Please design the connector that brings vent gas into a vacuum pump's valve. The gas is dry nitrogen at 0.5 bar gauge, in soft plastic tube of 4 mm outside and 2.5 mm inside diameter.

Zero is the side face of the brass valve block. It has an M5 hole tapped 7.2 mm deep. A 5 x 9 x 0.5 mm sealing washer goes between face and connector.

The tube is secured by an existing knurled nut with M6 x 0.75 thread, 8 mm deep. Inside, the nut narrows from 5.25 mm at 9.2 mm depth to 4.2 mm at 10.1 mm depth. This cone should pinch the tube, and the nut should be finger-tight before it touches anything else.

The valve's own 0.25 mm orifice limits the flow, so a bore of 1.5 mm is ample. Indoors, handled often; 600 a year.

This is a bar part: free-cutting C360 brass, turned from 9 mm hexagon and nickel-plated, as hands touch it often. The hexagon stays 4.2 mm long for the spanner and covers the 9 mm washer.

The M5 end is 6.5 mm long. It reaches 6 mm into the block, so the washer is squeezed before the thread bottoms. On the other side, a 7.2 mm M6 x 0.75 stud takes the nut.

Beyond it the tube slips over a barb. The tip is 2.4 mm across and rises to a 3.5 mm bead, which stretches the 2.5 mm tube. The bead lies 14.5 to 14.9 mm from the block. With the nut 0.3 mm off the hexagon, its cone closes over that spot and leaves about 0.4 mm at the tightest. The stretched tube's wall is about 0.6 mm there, so it is pinched. Behind the bead, a 2.9 mm neck lets the tube close in again.

The barb's bore is 1.6 mm, widened to 2 mm toward the block.

The part in FreeCAD (millimetres):

```python
"""Tube fitting."""

import FreeCAD as App
import Part
from FreeCAD import Vector
from math import copysign, cos, pi, radians, sin, tan

METRIC = {3: (0.5, 3.4, 5.5, 2.5), 4: (0.7, 4.5, 7, 3), 5: (0.8, 5.5, 8.5, 4), 6: (1, 6.6, 10, 5)}
FITTING_AF, FITTING_HEX, GASKET_T = 9, 4.2, 0.5
FITTING_THREAD = 5
FITTING_STUB = 6.5
FITTING_BORE = 2
BARB_R, BARB_L, BARB_BORE, BARB_TIP_R = 1.45, 4.5, 1.6, 1.2
BEAD_R = 1.75
BEAD_RAMP = 1.5
BEAD_LAND = 0.4
NUT_THREAD = 6
NUT_PITCH = 0.75
NUT_STUD = 7.2
NUT_Z, FITTING_PITCH = GASKET_T + FITTING_HEX, METRIC[FITTING_THREAD][0]
BARB_TIP = NUT_Z + NUT_STUD + BARB_L


def stub(d, tip, shoulder):
    """Profile of a chamfered, threaded end."""
    return [(0.4 * d, tip), (d / 2, tip + copysign(0.1 * d, shoulder - tip)), (d / 2, shoulder)]


FITTING_FOOT = stub(FITTING_THREAD, GASKET_T - FITTING_STUB, GASKET_T)
FITTING_BARB = [(BARB_TIP_R, BARB_TIP), (BEAD_R, BARB_TIP - BEAD_RAMP), (BEAD_R, NUT_Z + NUT_STUD), *stub(NUT_THREAD, NUT_Z + NUT_STUD, NUT_Z)]


def relief(d, pitch, shoulder, toward=-1):
    return d / 2 - 0.7 * pitch, d / 2, *sorted((shoulder, shoulder + toward * 1.6 * pitch))


BARB_NECK = BARB_R, NUT_THREAD / 2, NUT_Z + NUT_STUD, BARB_TIP - BEAD_RAMP - BEAD_LAND
FITTING_RELIEFS = [relief(FITTING_THREAD, FITTING_PITCH, GASKET_T), relief(NUT_THREAD, NUT_PITCH, NUT_Z, 1)]


def turned(profile):
    points = [Vector(r, 0, z) for r, z in profile]
    face = Part.Face(Part.makePolygon(points + points[:1]))
    return face.revolve(Vector(0, 0, 0), Vector(0, 0, 1), 360)


def ring(inner, outer, z0, z1):
    return turned([(inner, z0), (outer, z0), (outer, z1), (inner, z1)])


def drilled(d, depth, point=140):
    """A blind hole down from z = 0, with the drill's point."""
    return turned([(0, 0), (d / 2, 0), (d / 2, -depth), (0, -depth - d / 2 * tan(radians(90 - point / 2)))])


def hexagon(af, z, height):
    r = af / 2 / cos(pi / 6)
    points = [Vector(r * cos(i * pi / 3), r * sin(i * pi / 3), z) for i in range(6)]
    return Part.Face(Part.makePolygon(points + points[:1])).extrude(Vector(0, 0, height))


fitting = turned([(0, FITTING_FOOT[0][1])] + FITTING_FOOT + FITTING_BARB[::-1] + [(0, FITTING_BARB[0][1])])
fitting = fitting.fuse(hexagon(FITTING_AF, GASKET_T, FITTING_HEX)).removeSplitter()
for groove in (*FITTING_RELIEFS, BARB_NECK):
    fitting = fitting.cut(ring(*groove))

foot = Vector(0, 0, GASKET_T - FITTING_STUB)
fitting = fitting.cut(Part.makeCylinder(BARB_BORE / 2, BARB_TIP + FITTING_STUB, foot))
bore = drilled(FITTING_BORE, FITTING_STUB + FITTING_HEX)
fitting = fitting.cut(bore.rotated(Vector(0, 0, 0), Vector(1, 0, 0), 180).translated(foot))

result = fitting.removeSplitter()
Part.show(result)
```
